An iron sleeve, turned by hand inside a rotary table's body, must be locked and freed many times a day. This part presses on it radially. From the sleeve's axis: the sleeve's seat is a groove floor at 18 mm, the body has an M8 thread from 18.5 to 28.5 mm, and its surface ends there. The sleeve tries to turn with up to 3 Nm. The user works the screw with bare fingers on a bought cross pin, 5 x 40 mm, pressed through it; allow 50 N at each end. A lever passes 22 mm from the screw's axis, so the pin must stay centred. Oil and chips are always present. Build rate is 1,500 a year.

Fingers give 50 N x 40 mm = 2 Nm on the pin, which an M8 thread turns into about 2 / (0.2 x 0.008) = 1,250 N. Friction of 0.15 at the tip and at the bore opposite then holds 0.15 x 1,250 x 0.0365 = 6.8 Nm, twice what is asked.

The stud is 14 mm long. Tight on its seat, it holds the head 3.5 mm above the body, so the head never bottoms before the tip presses. The thread's relief lies in that gap, and the body's 10 mm of thread is almost fully used. The tip has a 1 mm chamfer.

The head is 16 mm across and 22 mm tall, with the 5 mm cross hole at 14 mm, where fingers get round the pin. I turn it from free-cutting steel and blacken it.

The model, in OpenSCAD:

```openscad
// Lock screw. Z = 0 is the underside of the head, 32 mm from the sleeve's axis
// when the screw is tight; Z points away from the sleeve.

$fn = 96;

EDGE = 0.5;
PITCH = 1.25;
KNOB_D = 16;
LOCK_HEAD = 22;
LOCK_STUD = 14;
STUD_D = 8;
BAR_D = 5;
BAR_AT = 14;
CHAMFER = 1;
eps = 0.01;

// Diameter and width of the groove that a thread ends in.
RELIEF_D = STUD_D - 1.5 * PITCH;
RELIEF_W = 2 * PITCH;

// Stud and knob, turned in one piece.
module turned() {
    rotate_extrude()
        polygon([
            [0, -LOCK_STUD],
            [STUD_D / 2 - CHAMFER, -LOCK_STUD],
            [STUD_D / 2, -LOCK_STUD + CHAMFER],
            [STUD_D / 2, -RELIEF_W],
            [RELIEF_D / 2, -RELIEF_W],
            [RELIEF_D / 2, 0],
            [KNOB_D / 2 - EDGE, 0],
            [KNOB_D / 2, EDGE],
            [KNOB_D / 2, LOCK_HEAD - CHAMFER],
            [KNOB_D / 2 - CHAMFER, LOCK_HEAD],
            [0, LOCK_HEAD]
        ]);
}

difference() {
    turned();

    // Cross hole for the bar.
    translate([0, 0, BAR_AT])
        rotate([0, 90, 0])
            cylinder(d = BAR_D, h = KNOB_D + 2 * eps, center = true);
}
```
